The mudguards of our load carrier need holding up at their outer edge. Each is a 1.5 mm steel sheet that rises outward from the side wall.

Datum: the outer face of the bed's top rail, level with the rail's top; x outward, z up. The rail is 20 mm square steel tube, on posts of the same tube, 467 mm apart and flush with its outer face. The side wall is welded to the posts and ends at z = -55; each support stands at a post. The mudguard's upper face starts at x = 0, z = -55, climbs at 18 degrees to a fold at x = 176, and drops from there as a lip that ends at x = 208.

People lean on that edge or pull it up: 300 N either way at one support. Mud and rain all year. Four supports a side, so 1,600 a year.

Post and mudguard already make two sides of a triangle. A straight tie from the rail to the mudguard closes it, and is pulled or pushed along its length: levered about the mudguard's foot, 300 N x 208 / 53.5 = 1.2 kN.

Flat bar of 16 x 3 mm sees only 24 MPa from that. Bending asks more of it: the load acts 48 mm outside the bar's knee, and 300 N x 48 mm = 14 N m bend bar and sheet together there. The bar takes (235 - 24) MPa x 24 mm³ = 5 N m before it yields. The other 9 N m need about 110 mm of the sheet's width at 235 MPa, and even an end support has over 200 mm to itself. So the edge holds, but at full load the bar may reach its yield point at the knee. Along the bar, compression, when someone pulls the edge up, matters more than tension. Over 160 mm the bar buckles at about 2.9 kN, two and a half times the load.

The bar leaves the rail flush with its top. Its underside, at z = -3, meets the mudguard after 52 / tan 18° = 160 mm. There the last 15 mm are bent up by 18 degrees, so that the foot lies flat on the sheet for welding and ends just inside the fold. The bend's inside radius is 4.5 mm.

S235 bar is cut, bent once and welded at both ends, then painted with the bed.

The model, in FreeCAD:

```python
"""Stay. It leaves the top rail at x = 0, its underside on z = 0, and its foot lies on the fender."""

import math
import FreeCAD as App
import Part
from FreeCAD import Vector

BED_TOP = 710
PANEL_TOP = 655
FENDER_SLOPE = 18
STAY_W, STAY_T, STAY_FOOT, STAY_BEND = 16, 3, 15, 4.5
STAY_L = (BED_TOP - STAY_T - PANEL_TOP) / math.tan(math.radians(FENDER_SLOPE))


def polar(length, degrees):
    return Vector(length * math.cos(math.radians(degrees)), 0, length * math.sin(math.radians(degrees)))


knee = Vector(STAY_L, STAY_W / 2, 0)
outside = STAY_BEND + STAY_T
centre = knee + Vector(-outside * math.tan(math.radians(FENDER_SLOPE / 2)), 0, outside)

# The bend runs from straight below its centre to square with the fender
angles = [-90, -90 + FENDER_SLOPE / 2, -90 + FENDER_SLOPE]
lower = [centre + polar(outside, a) for a in angles]
upper = [centre + polar(STAY_BEND, a) for a in angles]

start = Vector(0, STAY_W / 2, 0)
start_top = start + Vector(0, 0, STAY_T)
foot = knee + polar(STAY_FOOT, FENDER_SLOPE)
foot_top = foot + polar(STAY_T, FENDER_SLOPE + 90)

section = Part.Wire([
    Part.LineSegment(start, lower[0]).toShape(),
    Part.Arc(*lower).toShape(),
    Part.LineSegment(lower[2], foot).toShape(),
    Part.LineSegment(foot, foot_top).toShape(),
    Part.LineSegment(foot_top, upper[2]).toShape(),
    Part.Arc(*upper[::-1]).toShape(),
    Part.LineSegment(upper[0], start_top).toShape(),
    Part.LineSegment(start_top, start).toShape(),
])
stay = Part.Face(section).extrude(Vector(0, -STAY_W, 0))

result = stay
Part.show(result)
```
